The service lid of a patrol robot is locked in its middle by a turning cam, and the cam needs something to catch under. The only structure nearby is a pair of rails, far apart and far below.

Take the middle between the rails, at the level of the fixing faces, as datum. The fixings are M6 threads 200 mm to each side, with flat seats 40 mm wide that end 215 mm out. The cam's upper face must meet your part 180.8 mm above the datum. The cam is 18 mm wide, swings in from the front, and reaches to 7.5 mm ahead of the datum line. An instrument case stands 28 mm ahead of that line.

The lid's seal and a hard tug at its edge pull up with 330 N together. The part must come off quickly, because the batteries are underneath. We make 30 robots a year.

The obvious hat shape, with upright legs at the rails, would have a crown about 376 mm long. With 330 N in the middle that makes 31 N m, and over 500 MPa in a 40 x 3 mm strip. It would fold.

So the legs lean inward at 50 degrees and meet a crown only 72 mm long. They carry the load as a pull of about 215 N each. The crown bends with 330 x 72 / 4 = 5.9 N m at most, or 99 MPa over 60 mm³. 5052-H32 yields near 195 and folds well.

The strip is laser cut and folded four times with an inside radius of 4 mm. Its underside stands 180.8 mm above the feet. At 40 mm wide, the crown reaches 20 mm forward, so the cam gets 12.5 mm of hold and the instrument case stays 8 mm away. One 6.6 mm hole in each foot means two screws to remove.

The part in FreeCAD (millimetres):

```python
"""Keeper. An arch from rail to rail, whose legs only pull; the lock's bevelled cam turns in under its crown."""

import math
import FreeCAD as App
import Part
from FreeCAD import Vector

SIDES = (1, -1)
CLEAR = {3: 3.4, 4: 4.5, 5: 5.5, 6: 6.6, 8: 9, 10: 10.5}  # ISO 273 clearance holes
TUBE = 30
RAIL_X = 200
UPPER_Z = 535
POST_Y = (322, 723)
FRAME_TOP = UPPER_Z + TUBE / 2
BAY_Y = sum(POST_Y) / 2
STRAP_SCREWS = [(s * RAIL_X, BAY_Y) for s in SIDES]
WALL = 3
LID_PANEL = [(95, 455, 743), (150, 520, 743), (150, 860, 743), (70, 960, 743), (115, 425, 725), (180, 510, 725), (180, 870, 725), (85, 990, 725)]
LID_R = 14
LID_UNDER = LID_PANEL[0][2] + LID_R - WALL


def both(points):
    """The closed outline of which points is the left half."""
    return [*points, *((-x, y) for x, y in reversed(points))]


def normal(a, b):
    """Unit normal, in the XZ plane, to the left of the leg from a to b."""
    return Vector(a[1] - b[1], 0, b[0] - a[0]).normalize()


def skin(line, offset, radius, y):
    """Edges of one side of a bent strip, offset to the left of its middle; radius: of the middle's bends."""
    points = [Vector(x, y, z) for x, z in line]
    edges = []
    at = points[0] + normal(line[0], line[1]) * offset
    for i in range(1, len(line) - 1):
        before = normal(line[i - 1], line[i])
        after = normal(line[i], line[i + 1])
        u = (points[i] - points[i - 1]).normalize()
        v = (points[i + 1] - points[i]).normalize()
        turn = 1 if v.dot(before) > 0 else -1
        inward = (v - u).normalize()
        centre = points[i] + inward * (radius / math.cos(u.getAngle(v) / 2))
        r = radius - turn * offset
        start = centre - before * (turn * r)
        end = centre - after * (turn * r)
        edges.append(Part.LineSegment(at, start).toShape())
        edges.append(Part.Arc(start, centre - inward * r, end).toShape())
        at = end
    tip = points[-1] + normal(line[-2], line[-1]) * offset
    edges.append(Part.LineSegment(at, tip).toShape())
    return edges


def folded(line, t, radius, width, holes=(), corner=3):
    """Bent strip. line: (x, z) corners of its middle; radius: inside; holes: (x, y, z, diameter) on that middle."""
    left, right = [skin(line, s * t / 2, radius + t / 2, -width / 2) for s in SIDES]
    first, last = [Part.LineSegment(left[i].Vertexes[i].Point, right[i].Vertexes[i].Point).toShape() for i in (0, -1)]
    outline = Part.Wire([*left, last, *reversed(right), first])
    strip = Part.Face(outline).extrude(Vector(0, width, 0))
    tips = [Vector(x, s * width / 2, z) for x, z in (line[0], line[-1]) for s in SIDES]
    strip = strip.makeFillet(corner, [e for e in strip.Edges if any((e.CenterOfMass - p).Length < 0.01 for p in tips)])
    for x, y, z, d in holes:
        a, b = min(zip(line, line[1:]), key=lambda leg: math.dist(leg[0], (x, z)) + math.dist((x, z), leg[1]) - math.dist(*leg))
        axis = normal(a, b)
        strip = strip.cut(Part.makeCylinder(d / 2, 2 * t, Vector(x, y, z) - axis * t, axis))
    return strip


STRAP_T = 3
STRAP_W = 40
TRAY_X = RAIL_X + TUBE / 2 - 1
STAY_T = 3
CAM_GRIP = 20.2
KEEPER_H = LID_UNDER - CAM_GRIP - FRAME_TOP - STRAP_T
KEEPER = dict(line=both([(TRAY_X, STAY_T / 2), (188, STAY_T / 2), (36, KEEPER_H + STAY_T / 2)])[::-1], t=STAY_T, radius=4, width=STRAP_W, holes=[(x, 0, STAY_T / 2, CLEAR[6]) for x, _ in STRAP_SCREWS])

result = folded(**KEEPER)
Part.show(result)
```
